- Two upright cheeks carry a small rocking water cylinder in a toy. This part keeps them from spreading off it.
- Datum: the cylinder's rocking axis, midway between the cheeks.
- Cheeks: inner faces 6.1 mm to either side, each 3.8 mm thick.
- Each cheek has a through hole for a press fit, with three crush ribs on a 2.0 mm circle, 12.5 mm in front of the datum and 2 mm above it.
- The cylinder's pins reach only 2.15 mm into each cheek.
- The cylinder is 11.6 mm in diameter and rocks by a few degrees; it must not touch this part.
- The cylinder pushes on the cheeks with up to 54 N along its axis.
- Fitted by thumb, without glue. 50,000 a year.

With only 2.15 mm of pin in each cheek, the cheeks have to be held at a fixed distance and also kept from moving apart. One round bar does both.

Its body is 4 mm in diameter and 12.2 mm long, so its shoulders set the gap. A 2.08 mm peg at each end is pressed into the cheek's ribs and resists pulling out. The pegs are 3.8 mm long, the full thickness of a cheek, and stay parallel up to a 0.4 mm lead-in. That puts as much length as possible on the ribs.

The bar's surface stays at least 10.5 mm from the cylinder's centre line and the cylinder's own is at 5.8 mm, which leaves 4.7 mm between them.

I mould it in ABS, parted along its length. A cut metal pin would need turned shoulders to set the gap.

The part in FreeCAD (millimetres):

```python
"""Cradle strut. Ties the two cheeks, so that they can't spread off the barrel's trunnions.

x runs along the bar from its middle, which lies 12.5 mm in front of the cylinder's rocking axis and 2 mm above it.
"""

import FreeCAD as App
import Part
from FreeCAD import Vector

GRIP = 0.08                               # a pressed peg is so much larger than the circle of the ribs in its hole
LEAD = 0.4
SMALL_HOLE = 2
SMALL_PEG = SMALL_HOLE + GRIP
CHEEK_X = 6.1
CHEEK_THICK = 3.8
STRUT_D = 4


def peg(side, d=SMALL_PEG):
    """Parallel where it grips, then a tapering nose."""
    direction = Vector(side, 0, 0)
    land = CHEEK_THICK - LEAD
    grip = Part.makeCylinder(d / 2, land, direction * CHEEK_X, direction)
    nose = Part.makeCone(d / 2, d / 2 - LEAD, LEAD, direction * (CHEEK_X + land), direction)
    return grip.fuse(nose)


strut = Part.makeCylinder(STRUT_D / 2, 2 * CHEEK_X, Vector(-CHEEK_X, 0, 0), Vector(1, 0, 0))

result = strut.multiFuse([peg(side) for side in (1, -1)]).removeSplitter()
Part.show(result)
```
